- Holds the fan that cools a centrifuge's motor, and closes most of the gate in the guard ring through which it blows.
- Datum: on the tray, 1 mm ahead of the ring's foremost point; y points to the rear, toward the motor.
- Gate: 118 mm wide at the ring's outer face, 104 high from the tray.
- Fan: 80 mm square, 38 deep, 170 g, four M4 screws on a square of 71.5 mm. It stands inside the gate and blows to the rear.
- Motor fins: between z 70 and 97.
- Tray: 4.8 mm steel, can be tapped; it ends 37 mm ahead of the datum.
- The fan must come out forward with its holder, as one unit.
- 200 a year.

Air that leaks back round the fan doesn't cool the motor, so the holder is also a shutter. An upright plate of 116 × 106 mm fills the gate's width to within a millimetre a side and overlaps its top edge by 2 mm. The ring curves away behind it, so some leak remains at the sides.

I fold it from 3 mm S235 and zinc plate it. The load is only 170 g; the thickness serves the four M4 threads, which are cut straight into the plate and need no nuts.

The fan's centre is 58 mm up. Its 76 mm air hole then spans z 20 to 96 and covers nearly all of the fins.

The foot turns forward, 30 mm deep, and stays on the tray. Its two screws stand 17 mm ahead of the plate, where a key reaches them from the front. With them out, plate and fan draw forward together.

The part in CadQuery (millimetres):

```python
"""Fan bracket. Shuts the guard ring's front gate round the fan, which blows over the motor's fins."""

import cadquery as cq

T3 = 3.04
BEND = {T3: 3.2}  # inside bend radius of each gauge
CLEAR = {5: 5.5}  # clearance holes
GATE_H = 104
MOTOR_FAN_Z = 58
MOTOR_FAN_SIZE = 80
MOTOR_FAN_HOLES = 35.75
FAN_BRACKET_FEET = [(s * 45, -20) for s in (-1, 1)]


def fan_screws(reach):
    return [(sx * reach, sy * reach) for sx in (-1, 1) for sy in (-1, 1)]


k, half = T3 + BEND[T3], 58

result = (
    cq.Workplane("YZ")
    .moveTo(0, GATE_H + 2)
    .lineTo(0, k)
    .tangentArcPoint((-k, 0), relative=False)
    .lineTo(-30, 0)
    .lineTo(-30, T3)
    .lineTo(-k, T3)
    .tangentArcPoint((-T3, k), relative=False)
    .lineTo(-T3, GATE_H + 2)
    .close()
    .extrude(half, both=True)
    .copyWorkplane(cq.Workplane("XZ", origin=(0, 0, MOTOR_FAN_Z)))
    .circle((MOTOR_FAN_SIZE - 4) / 2)
    .pushPoints(fan_screws(MOTOR_FAN_HOLES))
    .circle(4 / 2)
    .cutBlind(T3)
    .copyWorkplane(cq.Workplane("XY"))
    .pushPoints(FAN_BRACKET_FEET)
    .circle(CLEAR[5] / 2)
    .cutBlind(T3)
)
```
